This is the backbone of an SC/APC fibre plug. Distances run forward from its rear end, in mm.

- Rear body: a 5.3 x 6.9 nose enters 5.0. Two lugs on its narrow sides, 2.8 wide and 0.45 high, pull rearward at 2.6.
- Splice core, from behind: its 3.74 x 3.9 front stops at 26.3, and a 2.5 ferrule passes on. Its 3.93 x 4.23 rear flange lies at 6.2 to 7.4, with a tang 1.2 wide reaching 2.55 off axis. It retreats 0.7. The ferrule's front face slants by 8 degrees and must stay in line with the key on the housing.
- Housing, 7.3 x 8.9 outside: its rear face slides between 8.4 and 6.1. With that face at 8.4, the bore is 5.6 x 7.0 at 24.4, widens rearward by 0.5 degrees, and is 5.6 x 6.1 ahead of there, with a 4.1 wide window through each narrow side from 24.4 to 30.2. Its 2.6 wide side notches stop forward travel at 22.0.
- Adapter: 4.1 wide claws catch ridges 6.7 across at 26.8, over a 5.6 waist. A sleeve needs a 4.8 to 4.9 bore, open at 32.3.
- Wedge clip: 0.8 blades enter a broad side at 9.4 to 15.6. Hooks grip 3.2 off axis.

Load: 54 N rearward. Range: -40 to +85 C. Yearly: 2,000,000.

Every neighbour snaps on or slides here, so I mould the frame in acetal, which springs and takes up little water. Two cores meet at a 0.8 mm shoulder with a 2.9 mm hole: the core stops on it and the ferrule passes through.

The rear bore is 3.8 x 4.1 mm at the shoulder and widens rearward by 0.5 degrees. That leaves the core's flats 0.03 mm a side, or about 1 degree of turn. A keyway takes the tang, so the core goes home one way only. The housing's lugs are 2.54 mm wide, also with 0.03 mm a side.

The collar has 0.9 mm walls and a slot for each rear body lug, and its front face stops the housing. The ridges are 3.9 mm wide and 0.55 mm above the waist, so 54 N bears on them at 12.6 MPa. The sleeve bore would leave under 0.3 mm of wall in the 5.4 mm nose, so I open the nose there with 2.8 mm slots. A 1.2 x 6.6 mm slot passes the blades.

The model, in FreeCAD:

```python
"""Plug frame."""

import FreeCAD as App
import Part
from FreeCAD import Vector
from math import radians, tan

DRAFT, PLAY, WALL, EDGE = 0.5, 0.1, 0.8, 0.15  # play is a side
KEY_PLAY = 0.03  # a side, at the flats and lugs that hold the slanted face in line with the key
SLOPE = tan(radians(DRAFT))
PLUG_X, PLUG_Y = 7.3, 8.9
FERRULE_L = 10.5
SLEEVE_BORE = 4.85
TIP_AHEAD, FRONT_AHEAD = 7.3, 5.5  # of the reference plane, which is the ridges' rear face; mated, the tip stands at 7.0
RIDGE_Y = 6.7
RIDGE_L = 1.0
CLAW_W = 4.1
FRAME_Z = 20.2
HOUSING_Z = 28.6
REFERENCE_Z = 47.0
SPLICE_Z, SEAT_DEPTH = 35.4, 2.7
FRONT_Z, FERRULE_Z = REFERENCE_Z + FRONT_AHEAD, REFERENCE_Z + TIP_AHEAD - FERRULE_L
SHOULDER_Z = FERRULE_Z + SEAT_DEPTH
NOTCH_Z = 13.6
NOTCH_W = 2.6
SLOT_W, SLOT_L, SLOT_Z = 1.2, 6.6, 4.1  # for the wedges
COLLAR_L, COLLAR_R, COLLAR_WALL, COLLAR_FALL = 6.1, 0.6, 0.9, 0.06
CATCH_W, CATCH_L, CATCH_Z = 3.0, 1.2, 3.2
NECK_X, NECK_Y, NECK_R, NOSE_Y, NOSE_R, WAIST_Y = 5.4, 6.8, 0.7, 6.0, 1.6, 5.6
LUG_H, LUG_L, PAD_L, PAD_RAMP = 0.45, 0.6, 2.0, 1.2
SHOULDER_HOLE, NOSE_SLOT, REBATE_X, REBATE_ANGLE = 2.9, 2.8, -2.45, 50
STROKE = HOUSING_Z - FRAME_Z - COLLAR_L
SPLICE_L = 15.6
BORE_X = 3.8
BORE_Y = 4.1
FLANGE_R = 0.2
TANG_W = 1.2
TANG_Y = 2.55
HOOK_SEAT = 3.2
CAP_Z = SHOULDER_Z + WALL


def span(middle, length):
    return middle - length / 2, middle + length / 2


def block(x, y, z):
    """A box between (from, to) on each axis; one number is a centred width."""
    spans = [v if isinstance(v, tuple) else span(0, v) for v in (x, y, z)]
    return Part.makeBox(*(b - a for a, b in spans), Vector(*(a for a, b in spans)))


def rounded(x, y, r, z):
    """The outline of an x by y rectangle with rounded corners, at height z."""
    arcs = [
        Part.makeCircle(r, Vector(i * (x / 2 - r), j * (y / 2 - r), z), Vector(0, 0, 1), angle, angle + 90)
        for i, j, angle in ((1, 1, 0), (-1, 1, 90), (-1, -1, 180), (1, -1, 270))
    ]
    edges = []
    for arc, following in zip(arcs, arcs[1:] + arcs[:1]):
        edges.append(arc)
        edges.append(Part.makeLine(arc.valueAt(arc.LastParameter), following.valueAt(following.FirstParameter)))
    return Part.Wire(edges)


def drafted(x, y, r, z_small, z_large):
    """A rounded bar that is x by y at z_small and widens by the draft toward z_large."""
    grow = abs(z_large - z_small) * SLOPE
    return Part.makeLoft(
        [rounded(x, y, r, z_small), rounded(x + 2 * grow, y + 2 * grow, r + grow, z_large)],
        True,  # solid
        True,  # ruled
    )


def prism(points, direction):
    return Part.Face(Part.makePolygon(points + points[:1])).extrude(direction)


def profile(points, half_width):
    """A (y, z) outline, extruded to half_width on both sides of the middle."""
    return prism([Vector(-half_width, y, z) for y, z in points], Vector(2 * half_width, 0, 0))


def both_sides(shape):
    """The shape and its mirror image across the XZ plane."""
    return [shape, shape.mirror(Vector(0, 0, 0), Vector(0, 1, 0))]


def frame_bores():
    shoulder, roof, depth = SHOULDER_Z - FRAME_Z, COLLAR_L - COLLAR_WALL, FRONT_Z - CAP_Z
    rear = drafted(PLUG_X - 2 * COLLAR_WALL, PLUG_Y - 2 * COLLAR_WALL, 0.4, roof, 0).multiFuse([
        drafted(BORE_X, BORE_Y, FLANGE_R, shoulder, roof),
        block(TANG_W + 4 * PLAY, (-TANG_Y - PLAY, 0), (roof, SPLICE_Z - SPLICE_L / 2 + 2 * PLAY - FRAME_Z)),  # for the core's tang
    ])
    front = Part.makeCylinder(SHOULDER_HOLE / 2, WALL, Vector(0, 0, shoulder)).fuse(
        Part.makeCone(*span(SLEEVE_BORE / 2, depth * SLOPE), depth, Vector(0, 0, shoulder + WALL))
    )
    return rear, front


step, ridge, slot, front = (z - FRAME_Z for z in (HOUSING_Z + NOTCH_Z, REFERENCE_Z, HOUSING_Z + SLOT_Z, FRONT_Z))
neck, pad = NECK_Y / 2, step + PAD_L

# flat beside the slots, and drafted from there
x, y = PLUG_X / 2, PLUG_Y / 2
collar = prism(
    [Vector(*p, 0) for p in (
        (x, y - COLLAR_FALL), (CATCH_W / 2, y), (-CATCH_W / 2, y), (-x, y - COLLAR_FALL),
        (-x, COLLAR_FALL - y), (-CATCH_W / 2, -y), (CATCH_W / 2, -y), (x, COLLAR_FALL - y),
    )],
    Vector(0, 0, COLLAR_L),
)
corners = [e for e in collar.Edges if e.BoundBox.ZLength > COLLAR_L / 2 and abs(e.CenterOfMass.x) > CATCH_W]
collar = collar.makeFillet(COLLAR_R, corners)
collar = collar.makeChamfer(EDGE, max(collar.Faces, key=lambda f: f.CenterOfMass.z).Edges)

nose = Part.Face(rounded(NECK_X, NOSE_Y, NOSE_R, step)).extrude(Vector(0, 0, front - step))

# pads and ridges
top = ridge + RIDGE_L
pads = both_sides(profile(
    [(0, step), (neck, step), (neck, pad), (RIDGE_Y / 2, ridge), (RIDGE_Y / 2, top - EDGE), (NOSE_Y / 2, top), (0, top)],
    CLAW_W / 2 - PLAY,
))

# the adapter's claws drop in behind the ridges
waist = both_sides(profile(
    [(neck, pad), (neck, ridge), (WAIST_Y / 2, ridge), (WAIST_Y / 2, pad + PAD_RAMP)],
    NECK_X,
))

# lugs that keep the housing on, and key it
lug = profile(
    [(neck, step), (neck + LUG_H, step), (neck + LUG_H, step + LUG_L), (neck, pad)],
    NOTCH_W / 2 - KEY_PLAY,
)
lug = lug.makeChamfer(PLAY, [e for e in lug.Edges if abs(e.tangentAt(e.FirstParameter).y) > 0.99])
lugs = both_sides(lug)

# seats for the clip's hooks
flank = REBATE_X + WALL / tan(radians(REBATE_ANGLE))
seats = both_sides(prism(
    [Vector(*p, COLLAR_L) for p in (
        (-NECK_X, HOOK_SEAT), (REBATE_X, HOOK_SEAT), (flank, HOOK_SEAT + WALL), (-NECK_X, HOOK_SEAT + WALL),
    )],
    Vector(0, 0, STROKE + 2 * PLAY),
))

rear_bore, front_bore = frame_bores()
frame = collar.multiFuse([drafted(NECK_X, NECK_Y, NECK_R, step, COLLAR_L), nose] + pads)
frame = frame.cut(waist).multiFuse(lugs).removeSplitter()
for tool in seats + [
    block(CATCH_W, PLUG_Y, span(CATCH_Z, CATCH_L)),
    block(PLUG_X, NOSE_SLOT, (CAP_Z - FRAME_Z, front)),  # open where the bore would leave too thin a wall
    block((0, PLUG_X), SLOT_W, span(slot, SLOT_L)),  # wedge slot
    rear_bore,
    front_bore,
]:
    frame = frame.cut(tool)

result = frame.removeSplitter()
Part.show(result)
```
